Each year 80,000 wheels are needed for a light toy car whose axles sit 31 mm above a hall or playground floor. Each carries about 0.25 N and is held between two 14 mm flanges, whose hexagonal shanks, 8 mm across flats and 3 mm long, enter from both sides and should meet. One wheel in four is driven on its tread by a 6.4 mm roller pressed on with about 0.6 N, which must pass 0.3 N by friction, so the tread has to run true.

The tread has to grip both the floor and a smooth roller, so I make the whole wheel of closed-cell EVA foam. It dents slightly under the roller and needs no separate tyre.

The disc is 62 mm across for the 31 mm axle height, and 6 mm thick, so that the two 3 mm shanks meet in its middle. The hole is a hexagon of 7.4 mm across flats. With 0.6 mm of squeeze it centres the wheel, and its flats carry the torque, at most 0.303 N × 31 mm = 9.4 N mm.

Any runout would change the roller's pressure at every turn. Rim and hexagon are therefore cut by one die in one stroke, and can't be out of centre by more than the die is.

The model, in build123d:

```python
"""Wheel."""

from math import cos, radians, sin
from build123d import *

WHEEL_D, WHEEL_T = 62, 6
FOAM_GRIP = 0.6  # holes in foam are this much under what they hold
HUB_AF = 8
CORNER_R = 0.5
LOW = (Align.CENTER, Align.CENTER, Align.MIN)
WHEEL_HOLE_R = (HUB_AF - FOAM_GRIP) / 2 / cos(radians(30))
WHEEL_HOLE = [(WHEEL_HOLE_R * cos(radians(a)), WHEEL_HOLE_R * sin(radians(a))) for a in range(0, 360, 60)]

with BuildPart() as wheel:
    Cylinder(WHEEL_D / 2, WHEEL_T, align=LOW)
    with BuildSketch() as hole:
        Polygon(*WHEEL_HOLE, align=None)
        fillet(hole.vertices(), CORNER_R)
    extrude(amount=WHEEL_T, mode=Mode.SUBTRACT)

result = wheel.part
```
